A bracket that holds a robot's cable conduit beside the arm.
- Bolts to a flat cast pad with two M8 screws, 30 mm apart.
- Carries a plastic conduit holder with a 40 × 26 mm foot. Its single M6 screw comes from behind, 75 mm from the middle of the M8 pair and square to their line. The holder may be turned to suit the conduit's slant.
- The conduit tugs with up to 100 N, square to the plate.
- Coolant splash and dust.
- 1,200 a year, the same piece in three places.

Pad and holder lie in parallel planes, so a flat plate will do and nothing needs bending. I cut it by laser from 3 mm S235 sheet and paint it against the coolant.

The load bends it most at the row of M8 holes: 100 N × 75 mm on the 38 mm of width left between and beside them is about 130 MPa, well below the steel's 235. Thinner sheet at 2 mm would see about 300.

The plate is 56 mm wide, so the holder's foot, 24 mm from its centre to a corner, stays within both long edges however it is turned. Clearance holes of 9 and 6.6 mm take the screws. The corners are rounded to 5 mm, as the conduit and people's hands pass close by. Having no left or right, one piece serves all three places.

CAD program (build123d, mm):

```python
"""Clamp plate."""

from typing import NamedTuple
from build123d import *

Z = Vector(0, 0, 1)
CUT = Mode.SUBTRACT


def outline(points):
    """A face through (x, y) corners, or (x, y, radius) where they are rounded."""
    face = Face(Wire.make_polygon([p[:2] for p in points]))
    for x, y, radius in (p for p in points if len(p) == 3):
        face = face.fillet_2d(radius, [face.vertices().sort_by_distance((x, y, 0))[0]])
    return face


def side(y):
    """The plane at y on which a sketch's coordinates are x and z."""
    return Plane.XZ.offset(-y)


def plate_z(sketch, start, end, mode=Mode.ADD):
    extrude(Plane.XY.offset(start) * sketch, end - start, dir=Z, mode=mode)


def spin(points, *places, mode=Mode.ADD):
    """Revolves the (r, z) outline about z at each place."""
    section = side(0) * outline(points)
    add([Solid.revolve(section, 360, Axis.Z).moved(at) for at in places or [Location()]], mode=mode)


def rod(diameter, start, end, *places, mode=Mode.ADD):
    spin([(0, start), (diameter / 2, start), (diameter / 2, end), (0, end)], *places, mode=mode)


CLEARANCE = {3: 3.4, 4: 4.5, 5: 5.5, 6: 6.6, 8: 9, 10: 11, 12: 13.5, 16: 17.5}
POINT = 0.3


def drill(*tables):
    for h in tables:
        lands = [h.counterbore] * bool(h.counterbore) + [(h.tap, h.thread)] * bool(h.tap) + [(h.d, h.depth)]
        points, top = [(0, 0.5)], 0.5
        if h.countersink:
            points += [(h.countersink / 2, top), (h.countersink / 2, 0)]
            top = (lands[0][0] - h.countersink) / 2
        for d, depth in lands:
            points += [(d / 2, top), (d / 2, top := -depth)]
        spin([*points, (0, top - POINT * h.d * (h.d <= 25))], *h.places, mode=CUT)


SHEET = 3.04
CLAMP_REACH = 75
SHORT_REACH = 48


class Plate(NamedTuple):
    """Cut from sheet: its outline, windows, plain holes as (x, y, diameter), and tapped ones."""

    rim: list
    windows: list = []
    holes: list = []
    tapped: tuple = ()
    thickness: float = SHEET


def rectangle(x0, x1, y0, y1, radius):
    return [(x0, y0, radius), (x1, y0, radius), (x1, y1, radius), (x0, y1, radius)]


BRACKET_SCREWS = [(-15, 0), (15, 0)]
CLAMP_PLATE, SHORT_PLATE = (Plate(rectangle(-28, 28, -14, reach + 22, 5), holes=[*[(*p, CLEARANCE[8]) for p in BRACKET_SCREWS], (0, reach, CLEARANCE[6])]) for reach in (CLAMP_REACH, SHORT_REACH))
plate = CLAMP_PLATE

with BuildPart() as sheet:
    plate_z(outline(plate.rim), 0, plate.thickness)
    for window in plate.windows:
        plate_z(outline(window), -1, plate.thickness + 1, CUT)
    for x, y, d in plate.holes:
        rod(d, -1, plate.thickness + 1, Pos(x, y, 0), mode=CUT)
    drill(*plate.tapped)

result = sheet.part
```
